- Holds the amber "motors on" lamp above a robot's wrist, where people can see it from all round.
- Datum: the lower of two M6 threads in an upright wall; the second is 28 mm above it. The bracket lies on the wall's inner face.
- Lamp: M12 × 1 stud, 12 long, with a nut 15 across flats; body 30 mm across and 60 high. Its seat is 109 mm up, 24 mm outward from the wall's face and 10 mm forward.
- In the way: a round boss, 90 mm across, centred 14 mm up and 23 mm to the rear, stands 46 mm outward from the wall. The lamp's lead needs 30 mm of room under the stud.
- Moving past, when the robot's upper arm is steep: a rod, 56 mm outward from the wall's face, and the arm itself, 11 mm inward from it.
- A passing hand may push the lamp's top with 40 N.
- Indoors, dusty, hosed down; 500 a year.

The lamp stands over a boss that cannot be crossed lower down. So one leg climbs the wall's inner face, and a short flange folds outward above the boss. That is one bend in a laser-cut strip of DC01, painted.

The push sets the thickness. The lamp's top is 141 mm above the upper screw: 40 N × 141 mm = 5.6 N m. Through that screw's hole the 40 mm strip keeps 33.4 mm, and in 3 mm sheet this gives 110 MPa, below yield. In 1.9 mm sheet it would be 280 MPa, and the bracket would stay bent.

The flange is 45 mm long overall and ends 14 mm short of the moving rod; the leg leaves 8 mm to the arm. The lamp's 12.2 mm hole begins about 15 mm from the 3.2 mm bend, so the nut sits on flat metal. The two screw holes are 6.6 mm.

The part in OpenSCAD (millimetres):

```openscad
// Lamp bracket. x runs to the rear, y outward and z up; the brief's datum, the lower thread at the wall's face, is at (-258, 76, 176).

$fn = 96;
eps = 0.01;

CLEAR = 6.6;  // M6
THICK = 3.04;
WRIST_GAP = 76;
LAMP_SCREWS = [[-258, 176], [-258, 204]];
BEND = 3.2;
LAMP_AT = [-268, 100, 285];
LAMP_HOLE = 12.2;
WIDTH = 40;
FOOT = 162;

function arc(centre, r, from, to, steps = 24) =
    [for (i = [0:steps]) let (a = from + (to - from) * i / steps) centre + r * [cos(a), sin(a)]];

// The section of the sheet (y, z), with its bend between the wall and the lamp's shelf.
module bent() {
    tip = LAMP_AT.y + 18;
    top = LAMP_AT.z;
    centre = [WRIST_GAP + BEND, top - THICK - BEND];
    polygon(concat(
        [[tip, top]],
        arc(centre, BEND + THICK, 90, 180),
        [[WRIST_GAP - THICK, FOOT], [WRIST_GAP, FOOT]],
        arc(centre, BEND, 180, 90),
        [[tip, top - THICK]]
    ));
}

difference() {
    translate([LAMP_AT.x - 18, 0, 0])
        rotate([90, 0, 90])
            linear_extrude(WIDTH)
                bent();

    // Screws
    for (p = LAMP_SCREWS)
        translate([p[0], WRIST_GAP + eps, p[1]])
            rotate([90, 0, 0])
                cylinder(h = THICK + 2 * eps, d = CLEAR);

    // Lamp
    translate(LAMP_AT - [0, 0, THICK + eps])
        cylinder(h = THICK + 2 * eps, d = LAMP_HOLE);
}
```
